- Lower half of a robotic mower's sealed housing, and its chassis. 15,000 a year; three side slides at most.
- Datum: ground below the rear axle; x forward, y left, z up, in mm.
- Lid: 3 mm edge at z 146.3, on a 3.5 mm foam cord squeezed to 2.3; 14 screws.
- Drive units, Ø42, enter from each side on the axis x 0, z 112. Flange at y ±178, screws 66 × 38, socket Ø52.4.
- Castor stems, Ø8: x 340, y ±140, in Ø10 bushes with flanges at z 105 and 133. Nut and magnet reach z 158, under a push-on rubber cap, Ø28, that keeps water out of the housing.
- Cutter head: axis x 204; Ø85 opening; bellows lip at z 103; bracket screws at ±48, z 116.
- Battery 112 × 92 × 53, from below, centre x −4, base z 66. M4 inserts for its strap at (0, ±55) and its gasketed cover at x −67 and 75, y ±76.
- Main board: six screws at x −55, −10 and 35, y ±41, z 132.
- Sensor boards, two screws 40 apart: bumper (285, ±138, 138), castors (336, ±136, 164), docking strip (372, 0, 83).
- Leads, Ø3 and Ø5, along the floor at z 116.
- Bumper posts under z 129: (165, ±174), (393, ±109).
- Handle behind x −90: upper half joins at z 154; 250 N upward.
- Rear bumper at x −99: screws at y ±66, z 86 and 116.
- Outdoors, hosed.

One moulding has to locate the wheels, castors and cutter to each other and stay watertight, so I make the chassis and the box the same piece. PP-GF30 with 3 mm walls is stiff, indifferent to water and cheap enough for the largest part.

The underside steps through four levels, 129, 100, 76 and 66 mm, to make room for bumper, cutter, drives and battery. The rim is a groove that takes the lid's edge and the foam cord. The handle's lower half is moulded on, so the 250 N goes straight into the tub and not through the seal.

Everything draws vertically except the two drive collars and the tail's screw bosses. Those use the three slides allowed. The collars' 44 mm bore lets the 42 mm drive pass. Each castor gets a tower whose two bushes span 28 mm between their flanges, braced by four gussets. Ribs stiffen the floor, and slotted ones hold the leads.

CAD program (CadQuery, mm):

```python
"""Tub."""

import math
import cadquery as cq

WALL = 3  # tub, lid, deck, wheels and other loaded mouldings
SKIN = 2.5  # wall round the screw pockets
DRAFT = 1
BOSS_D, PILOT_D, CLEAR_D = 8.4, 3.3, 4.6  # for 4.2 thread-forming screws
SMALL_BOSS_D = 6.2
SMALL_PILOT_D = 2.3
POCKET_D = 10  # room for a screw's head
INSERT_D = 5
INSERT_BOSS_D = 10
AXLE_Z = 112
CASTOR_X = 340
CASTOR_Y = 140
CUTTER_X = 204
HOUSING = [(434, 95, 30), (350, 192, 40), (152, 192, 14), (116, 168, 20), (-60, 168, 12), (-60, 120, 12), (32, 120, 8), (32, 100, 8), (-76, 100, 12), (-90, 86, 12)]
RIM_Z, GROOVE_Z, BAND_Z = 150, 144, 141
GROOVE_PLAY = 0.4
LIP = 2
TUB_INSET = WALL + GROOVE_PLAY
SHELF_Z, FLOOR_Z, POD_Z, KEEL_Z = 129, 100, 76, 66  # the tub's four levels
KEEL_X = 92
BELLY = [(392, 68, 12), (286, 92, 20), (262, 150, 14), (90, 150, 10), (70, 180, 10), (-120, 180, 5)]
POD_SIDE = [(KEEL_X - 6, POD_Z, 14), (KEEL_X - 4, 160, 0), (-61, 160, 0), (-58, POD_Z, 36)]
STRIP_X, STRIP_Z, STRIP_POCKET = 372, 74, (30, 110, 10)  # pocket of the docking strip's sensor
APRON_X, APRON_Z = (96, 131), 85
SPLASH_X, SPLASH_Z = 192, 112  # the wall runs on below the shelf, ahead of here
LID_SCREWS = [(410, 55, 154), (307, 171, 154), (245, 166, 160), (140, 128, 188), (50, 144, 165), (-42, 144, 150), (-45, 80, 150)]  # z: where tub and lid meet
COMB_X, LANE_Z = (112, 204), 116  # combs on the floor's ribs grip the leads
LANES = {"left castor": (88, 3), "cutter": (100, 5), "left bump": (112, 3), "right bump": (-113, 3), "right castor": (-104, 3), "strip": (-95, 3), "home": (-86, 3)}  # y and diameter
HANDLE = [(-78, 104, 4), (-118, 104, 12), (-157, 62, 14)]
HANDLE_Z = (141, 154, 168)
GRIP_HOLE_X, GRIP_HOLE = -122, (28, 112, 7)
HANDLE_SCREWS = [(-147, 28), (-112, 78)]
FRAME_X = -99
FRAME_SCREWS = [(66, 86), (66, 116)]  # (y, z)
POSTS = [(165, 174), (393, 109)]
BUMP_SENSOR = (288, 150)
BUMP_OFFSET, BUMP_ANGLE = 14.5, 55  # each sensor lies behind and inside its magnet, where it reads a push from ahead or aside but not a bounce
DRIVE_Y = 183
DRIVE_SCREWS = (66, 38)
FLANGE_Z = -5
COLLAR_D, COLLAR_BORE, ORING_CORD = 52, 44, 2.5
TOWER_Z = (105, 133)
TOWER_D = 28.5
SWIVEL_BOSS_D = 15.4
TOWER_TOP = 159
TOWER_MOUTH_D = 23
CASTOR_SENSOR_Z = 164
BUSH_SEAT_D = 10
BELLOWS_R = (35.5, 43.5)
SEAT_SCREW = 48
SEAT_SCREW_Z = 116
BAY_X, BAY, BAY_Z = 4, (130.4, 94.4, 8), 121
PACK_X = -4
PACK = (112, 92, 8)
STRAP_SCREW_Y = 55
HATCH_SCREWS = (142, 152)
PACK_SOCKET_X = 62
MAIN_X = -10
MAIN_Z = 132
MAIN_HOLES = [(x, y) for x in (-45, 0, 45) for y in (-41, 41)]
HALL_SCREW_PITCH = 40
HALL_STAND = 6
HALL_SENSOR_Y = 5.5


def tan(degrees):
    return math.tan(math.radians(degrees))


def both(half):
    """A half outline, or half a pattern, with its mirror image across the middle."""
    return [*half, *((p[0], -p[1], *p[2:]) for p in reversed(half) if p[1])]


def pad(size, x=0, y=0):
    """The outline of a rounded rectangle (length, width, radius)."""
    length, width, r = size
    return [(x + i * length / 2, y + j * width / 2, r) for i, j in ((1, 1), (-1, 1), (-1, -1), (1, -1))]


def grid(size, x=0, y=0):
    return [p[:2] for p in pad((*size, 0), x, y)]


def group(shapes):
    """Several shapes on one stack, to be joined or cut together."""
    return cq.Workplane().newObject(list(shapes))


def contour(corners, z, inset=0):
    """Lines and arcs round an outline at height z, moved inward by inset."""
    at = [cq.Vector(c[0], c[1], z) for c in corners]
    hand = math.copysign(1, sum(a.cross(b).z for a, b in zip(at, at[1:] + at[:1])))
    turns = []
    for k, c in enumerate(corners):
        u, v = (at[k] - at[k - 1]).normalized(), (at[(k + 1) % len(at)] - at[k]).normalized()
        inward = (cq.Vector(-u.y, u.x, 0) + cq.Vector(-v.y, v.x, 0)) * (hand / (1 + u.dot(v)))
        bend, tip = math.atan2(u.cross(v).z, u.dot(v)), at[k] + inward * inset
        convex = math.copysign(1, bend * hand)
        r = max(c[2] - inset * convex, 0.5) if len(c) > 2 and c[2] else 0
        reach = r * math.tan(abs(bend) / 2)
        turns.append((tip - u * reach, tip + (inward - inward.normalized()) * (r * convex), tip + v * reach, r))
    edges = []
    for k, (start, middle, end, r) in enumerate(turns):
        edges.append(cq.Edge.makeLine(turns[k - 1][2], start))
        if r:
            edges.append(cq.Edge.makeThreePointArc(start, middle, end))
    return edges


def wall_between(low, high):
    """The plane, cone or ruled face from an edge of one level to the same edge of the next."""
    a, b, c, d = low.startPoint(), low.endPoint(), high.endPoint(), high.startPoint()
    if low.geomType() == "LINE" and (b - a).normalized().cross((c - d).normalized()).Length < 1e-8:
        return cq.Face.makeFromWires(cq.Wire.makePolygon([a, b, c, d], close=True))
    if low.geomType() == "CIRCLE":
        centre, top = low.arcCenter(), high.arcCenter()
        if (centre - top).cross(cq.Vector(0, 0, 1)).Length < 1e-6:
            axis = (a - centre).cross(low.tangentAt(0)).normalized()
            profile = cq.Wire.makePolygon([a, d, top, centre], close=True)
            sector = cq.Solid.revolve(profile, [], math.degrees(low.Length() / low.radius()), centre, centre + axis)
            return next(f for f in sector.Faces() if f.geomType() in ("CONE", "CYLINDER"))
    return cq.Face.makeRuledSurface(low, high)


def tiers(corners, *levels):
    """A solid through levels (z, inset) of one outline."""
    rings = [contour(corners, *level) for level in levels]
    walls = [wall_between(a, b) for low, high in zip(rings, rings[1:]) for a, b in zip(low, high)]
    ends = [cq.Face.makeFromWires(cq.Wire.assembleEdges(ring)) for ring in (rings[0], rings[-1])]
    return cq.Solid.makeSolid(cq.Shell.makeShell([ends[0], *walls, ends[1]]))


def prism(corners, z0, z1, inset=0, draft=DRAFT):
    """An outline at z0, drawn to z1 and narrowing by the draft (widening, if that is negative)."""
    return tiers(corners, (z0, inset), (z1, inset + abs(z1 - z0) * tan(draft)))


def across(side, y0, y1, inset=0, draft=0):
    """A side view's outline (x, z), drawn from y0 to y1."""
    return prism(side, -y0, -y1, inset, draft).moved(cq.Location((0, 0, 0), (1, 0, 0), 90))


def cone(x, y, z0, z1, d, draft=0):
    """A round boss or hole of diameter d at z0, narrowing toward z1 by the draft."""
    base, high = cq.Location(cq.Plane((x, y, z0), (1, 0, 0), (0, 0, z1 - z0))), abs(z1 - z0)
    body = cq.Solid.makeCone(d / 2, d / 2 - high * tan(draft), high) if draft else cq.Solid.makeCylinder(d / 2, high)
    return body.moved(base)


def block(x, y, z):
    return cq.Solid.makeBox(abs(x[1] - x[0]), abs(y[1] - y[0]), abs(z[1] - z[0]), cq.Vector(min(x), min(y), min(z)))


def rib(a, b, root, tip, thick=1.6, draft=0.5):
    """A rib from a to b in plan; thick is at its tip."""
    a, b = cq.Vector(*a), cq.Vector(*b)
    side = cq.Vector(0, 0, 1).cross(b - a).normalized() * (thick / 2)
    return prism([(p.x, p.y) for p in (a - side, b - side, b + side, a + side)], tip, root, 0, -draft)


def handle_body(z0, z1, w, edge):
    """One half of the handle, from the seam z0 to its back z1."""
    way = math.copysign(1, z1 - z0)
    levels = lambda s: [(z0 - way * bool(w), s * w), (z1 - way * (edge + w / 2), s * (w + 0.3)), (z1 - way * w, s * (w + edge - w / 2))]
    return cq.Workplane(obj=tiers(both(HANDLE), *levels(1))).cut(tiers(pad(GRIP_HOLE, GRIP_HOLE_X), *levels(-1)))


def tub_body(w):
    return (
        cq.Workplane(obj=block((-150, 500), (-220, 220), (SHELF_Z + w, 170)))
        .union(prism(both(BELLY), FLOOR_Z + w, 160, w, -3))
        .union(across(POD_SIDE, -190, 190, w).cut(block((-100, 100), (-108, 108), (0, 200))))
        .union(prism([(KEEL_X - 2, 112, 10), (-120, 112, 0), (-120, -112, 0), (KEEL_X - 2, -112, 10)], KEEL_Z + w, 160, w, -2))
        .union(prism(pad(STRIP_POCKET, STRIP_X), STRIP_Z + w, 120, w - WALL, -2))
        .intersect(prism(both(HOUSING), RIM_Z + bool(w), 50, TUB_INSET + w))
        .cut(prism(pad(BAY, BAY_X), KEEL_Z, BAY_Z + w, -w))
    )


def sensor_place(x, y, z, angle):
    """The place of a Hall board whose sensor lies at x, y."""
    return cq.Location((x, y, z), (0, 0, 1), angle) * cq.Location((0, -HALL_SENSOR_Y, 0))


def drive_place(side, y=DRIVE_Y):
    """On the rear axle, Z pointing outward."""
    return cq.Location((0, side * y, AXLE_Z), (1, 0, 0), -90 * side)


REARWARD = cq.Location(cq.Plane((0, 0, 0), (0, -1, 0), (-1, 0, 0)))
BUMP_HALL = (BUMP_SENSOR[0] - BUMP_OFFSET * math.cos(math.radians(BUMP_ANGLE)), BUMP_SENSOR[1] - BUMP_OFFSET * math.sin(math.radians(BUMP_ANGLE)))
SENSORS = {**{f"{hand} bump": sensor_place(BUMP_HALL[0], s * BUMP_HALL[1], SHELF_Z + WALL + HALL_STAND, 90) for hand, s in (("left", 1), ("right", -1))},
           **{f"{hand} castor": sensor_place(CASTOR_X, s * CASTOR_Y, CASTOR_SENSOR_Z, 45 * s - 90) for hand, s in (("left", 1), ("right", -1))},
           "strip": cq.Location((STRIP_X, 0, STRIP_Z + WALL + HALL_STAND), (0, 0, 1), 90)}
MAIN_SCREWS = [(MAIN_X + x, y, MAIN_Z) for x, y in MAIN_HOLES]
HALL_HOLES = grid((HALL_SCREW_PITCH, 0))[:2]
HALL_SCREWS = {name: [(place * cq.Location((*hole, 0))).toTuple()[0] for hole in HALL_HOLES] for name, place in SENSORS.items()}


def tub_blank():
    """The tub without what its three slides form."""
    seat_screws, hatch = grid((2 * SEAT_SCREW, 2 * SEAT_SCREW), CUTTER_X), [*grid(HATCH_SCREWS, BAY_X), *both([(0, STRAP_SCREW_Y)])]
    floor, shelf = FLOOR_Z + WALL, SHELF_Z + WALL
    stands, masts = ([p for name in names for p in HALL_SCREWS[name]] for names in (("left bump", "right bump", "strip"), ("left castor", "right castor")))

    room = (
        tub_body(WALL)
        .cut(group(cone(x, y, z, 50, POCKET_D + 2 * SKIN, -0.5) for x, y, z in both(LID_SCREWS)))
        .cut(group(cone(x, y, SEAT_SCREW_Z, FLOOR_Z, BOSS_D, -DRAFT) for x, y in seat_screws))
        .cut(group(cone(x, y, KEEL_Z + 13, KEEL_Z, INSERT_BOSS_D, -DRAFT) for x, y in hatch))
        .cut(group(cone(x, y, MAIN_Z, BAY_Z + 1, SMALL_BOSS_D, -DRAFT) for x, y, _ in MAIN_SCREWS))
        .cut(group(cone(x, y, z, z - HALL_STAND - 1, SMALL_BOSS_D, -DRAFT) for x, y, z in stands))
        .cut(group(rib((x, s * 82), (x, s * 156), FLOOR_Z, floor + 5) for x in (112, 168, 204, 240) for s in (1, -1)))
        .cut(group(rib((x, -100), (x, 100), FLOOR_Z, floor + 5) for x in (100, 300, 330)))
    )
    for x in COMB_X:
        slots = [prism(pad((6, d - 0.2, 0), x, y), LANE_Z - d / 2, LANE_Z + 5, 0, -0.5) for y, d in LANES.values()]
        room = room.cut(group([rib((x, s * 81), (x, s * 119), FLOOR_Z, LANE_Z + 4, 2).cut(*slots) for s in (1, -1)]))
    room = room.cut(group(rib((x, s * 48.5), (x, s * 99), KEEL_Z, floor, 1.4) for x in (-22, 18) for s in (1, -1)))

    tray = (
        handle_body(HANDLE_Z[1], HANDLE_Z[0], WALL, 2.4)
        .cut(prism(both(HOUSING), 130, 160, -GROOVE_PLAY - WALL - 0.3))
        .cut(group(cone(x, y, HANDLE_Z[1] + 2, 130, POCKET_D + 2 * WALL + 0.6, -0.5) for x, y in both(HANDLE_SCREWS)))
    )

    band = prism(both(HOUSING), RIM_Z, BAND_Z, -GROOVE_PLAY - LIP - 0.4)
    apron = prism(both(HOUSING), BAND_Z, APRON_Z, -GROOVE_PLAY - LIP - 0.4 + (RIM_Z - BAND_Z) * tan(DRAFT)).cut(prism(both(HOUSING), BAND_Z, APRON_Z, 0.6, -0.5))
    apron = apron.intersect(across([(APRON_X[0], BAND_Z), (APRON_X[1], BAND_Z), (APRON_X[1] - 2, APRON_Z, 5), (APRON_X[0] + 2, APRON_Z, 5)], -200, 200))
    splash = prism(both(HOUSING), RIM_Z, SPLASH_Z, TUB_INSET).cut(prism(both(HOUSING), SHELF_Z, SPLASH_Z, TUB_INSET + 2.8, -0.5))
    splash = splash.intersect(across([(SPLASH_X, SHELF_Z), (460, SHELF_Z), (460, SPLASH_Z), (SPLASH_X + 12, SPLASH_Z)], -200, 200))
    handle = handle_body(HANDLE_Z[1], HANDLE_Z[0], 0, 2.4).cut(
        group(prism(outline, RIM_Z, 160, -GROOVE_PLAY - 0.2, -DRAFT) for outline in (both(HOUSING), pad((20, 240, 0), HANDLE[0][0] + 6)))
    )
    tub = (
        tub_body(0)
        .union(group([band, *apron.Solids()]))
        .union(group(splash.Solids()))
        .union(handle)
        .union(group(cone(x, y, z, RIM_Z, POCKET_D + 2 * SKIN, -0.5) for x, y, z in both(LID_SCREWS) if z > RIM_Z))
        .cut(group([*room.vals(), *tray.vals()]))
        .union(group(rib((PACK_X + PACK[0] / 2 + 0.7, y), (BAY_X + BAY[0] / 2 + 1, y), BAY_Z + 1, KEEL_Z + 12) for y in (-25, 25)))
        .cut(prism(both(HOUSING), GROOVE_Z, 160, -GROOVE_PLAY, -DRAFT).cut(prism(both(HOUSING), GROOVE_Z, 160, TUB_INSET)))
    )

    for x, y in both([(CASTOR_X, CASTOR_Y)]):
        gusset = across([(6, TOWER_Z[0] + 2), (10, TOWER_Z[0] + 2), (22, SHELF_Z + 1), (6, SHELF_Z + 1)], -3, 3).intersect(rib((0, 0), (30, 0), SHELF_Z + 1, TOWER_Z[0], 1.8))
        tub = (
            tub.union(group([cone(x, y, TOWER_Z[0], SHELF_Z + 1, SWIVEL_BOSS_D, -0.5), cone(x, y, shelf, TOWER_Z[1], SWIVEL_BOSS_D, DRAFT)]))
            .union(cone(x, y, TOWER_TOP, shelf - 1, TOWER_D - 0.22, -0.5).cut(cone(x, y, TOWER_TOP, shelf - 1, TOWER_MOUTH_D, 0.5)))
            .union(group([gusset.moved(cq.Location((x, y, 0), (0, 0, 1), 90 * k)) for k in range(4)]))
            .cut(group([cone(x, y, TOWER_Z[0], TOWER_Z[0] + 7, BUSH_SEAT_D), cone(x, y, TOWER_Z[1], TOWER_Z[1] - 7, BUSH_SEAT_D), cone(x, y, TOWER_Z[1] - 7, TOWER_Z[0], 9.4, 0.5)]))
        )

    meets = [*both(LID_SCREWS), *((x, y, HANDLE_Z[1]) for x, y in both(HANDLE_SCREWS))]
    return (
        tub.cut(group(cone(x, y, z - WALL, 50, POCKET_D + (x < FRAME_X), -0.5) for x, y, z in meets))
        .cut(group(cone(x, y, z, z - WALL, CLEAR_D) for x, y, z in meets))
        .cut(group(cone(x, y, SEAT_SCREW_Z, floor, PILOT_D) for x, y in seat_screws))
        .cut(group(cone(x, y, KEEL_Z, KEEL_Z + 10.5, INSERT_D) for x, y in hatch))
        .union(group(cone(x, y, z, shelf - 1, SMALL_BOSS_D, -DRAFT) for x, y, z in masts))
        .cut(group(cone(x, y, SHELF_Z, z - 10, 3.6, 0.5) for x, y, z in masts))
        .cut(group(cone(x, y, z, z - deep, SMALL_PILOT_D) for places, deep in ((stands + masts, 7.2), (MAIN_SCREWS, 8.8)) for x, y, z in places))
        .cut(group(cone(x, y, SHELF_Z, shelf, 6.6) for x, y in both(POSTS)))
        .cut(cone(CUTTER_X, 0, FLOOR_Z, floor, 2 * BELLOWS_R[1] - 2))
        .cut(prism(pad((8.4, 16, 1), PACK_SOCKET_X), BAY_Z, BAY_Z + WALL, 0, 0))
    )


def pod_collar():
    """Collar and screw bosses of a drive unit, on its axis."""
    root = HOUSING[3][1] - TUB_INSET - 2 - DRIVE_Y
    return (
        cq.Workplane(obj=cone(0, 0, -0.8 * ORING_CORD, root, COLLAR_D - 0.6, -0.5))
        .union(group(cone(x, y, FLANGE_Z, root, 9.8, -DRAFT) for x, y in grid(DRIVE_SCREWS)))
        .union(group(rib((0.64 * x, 0.64 * y), (0.92 * x, 0.92 * y), root, FLANGE_Z - 2, 2) for x, y in grid(DRIVE_SCREWS)))
        .cut(group(cone(x, y, FLANGE_Z, FLANGE_Z - 13.4, 3.8) for x, y in grid(DRIVE_SCREWS)))
    )


def pod_bore():
    return cone(0, 0, -23, 30, COLLAR_BORE, -0.5)


def tail_bosses():
    root = -HOUSING[-1][0] - TUB_INSET - 2.5
    places = [(s * y, z) for y, z in FRAME_SCREWS for s in (1, -1)]
    return [cone(y, z, -FRAME_X, root, BOSS_D + 0.6, -DRAFT).cut(cone(y, z, -FRAME_X, -FRAME_X - 11.5, PILOT_D)).moved(REARWARD) for y, z in places]


collar = pod_collar().val()
result = (
    tub_blank()
    .union(group([*(collar.moved(drive_place(s)) for s in (1, -1)), *tail_bosses()]))
    .cut(group(pod_bore().moved(drive_place(s)) for s in (1, -1)))
)
```
